This is the running surface of a driven wheel on a 2.8 kg indoor robot, which travels at 0.3 m/s over wet tiles, rugs and 15 mm door sills. It sits on an ABS rim 61 mm in diameter and 20.6 mm wide, must roll at 70 mm because axle height and gearing are set, and turns between two walls that lie 13.4 mm inboard and 11 mm outboard of the rim's middle; a rib on the inboard wall comes as near as 11.2 mm. The wheel carries up to 14 N on the move and is driven with up to 0.4 N m; each robot has two, which makes 400,000 a year.

At peak torque the tread must pass 0.4 / 0.035 = 11.4 N to the floor under 14 N of load, so it needs a soft material and edges that bite. TPU is moulded straight over the rim, which saves an assembly step and keeps the tyre from creeping round.

The tread has two rows of 18 blocks, 2 mm high. Each block spans 13° of its 20° pitch, and one row is turned by half a pitch. The blocks of one row thus cover the gaps of the other, and the wheel rolls without thumping. The mould parts between the rows, so each half draws off its own blocks sideways without slides.

Three fine cuts across each block, 0.5 mm wide, add edges on wet tiles. Under the blocks 2.2 to 2.4 mm of TPU remains as a cushion. The tyre is as wide as the rim, which leaves 0.7 mm to the outboard wall.

CAD program (CadQuery, mm):

```python
"""Tyre."""

import math
import cadquery as cq

SLIGHT = 0.55
WHEEL_D = 70
TYRE_W = 20.6
TREAD_BLOCKS = 18
TREAD_H = 2
SIPES = 3
RIM_D = 61


def sin(angle):
    return math.sin(math.radians(angle))


def cos(angle):
    return math.cos(math.radians(angle))


def polar(r, angle):
    return r * cos(angle), r * sin(angle)


def disc(d, z0, z1, draft):
    """A round prism from z0 to z1, narrowing by the draft (widening, if it is negative)."""
    return cq.Workplane("XY", origin=(0, 0, z0)).circle(d / 2).extrude(z1 - z0, taper=draft)


def rim(grow=0):
    """The hub's outside; z = 0 is the middle of the tyre and +z points outboard."""
    return disc(RIM_D + grow, -TYRE_W / 2, TYRE_W / 2, -SLIGHT)


def make_tyre():
    sole, pitch = WHEEL_D / 2 - TREAD_H, 360 / TREAD_BLOCKS
    half_w = TYRE_W / 2

    # One tread block, its outside trimmed to the drafted wheel
    a = pitch * 0.33
    block = (
        cq.Workplane("XY")
        .polyline([polar(sole - 1, -a), polar(WHEEL_D / 2 + 1, -a), polar(WHEEL_D / 2 + 1, a), polar(sole - 1, a)])
        .close()
        .extrude(half_w, taper=SLIGHT)
        .intersect(disc(WHEEL_D, 0, half_w, SLIGHT))
        .val()
    )
    blocks = (
        cq.Workplane("XY")
        .polarArray(0, 0, 360, TREAD_BLOCKS)
        .eachpoint(lambda loc: block.moved(loc))
    )
    half = disc(2 * sole, 0, half_w, SLIGHT).union(blocks)

    # Sipes, widest at the sidewall and narrowing towards the middle
    widen = 2 * half_w * math.tan(math.radians(SLIGHT))
    for n in range(1, SIPES + 1):
        sipes = (
            cq.Workplane("XY", origin=(0, 0, half_w))
            .polarArray(WHEEL_D / 2 + 0.3, pitch * 0.66 * (n / (SIPES + 1) - 0.5), 360, TREAD_BLOCKS)
            .rect(1.4 + widen, 0.5 + widen)
            .extrude(-half_w, taper=SLIGHT)
        )
        half = half.cut(sipes)

    # The other side's tread is staggered by half a pitch
    other = half.mirror("XY").rotate((0, 0, 0), (0, 0, 1), pitch / 2)
    return half.union(other).cut(rim())


result = make_tyre()
```
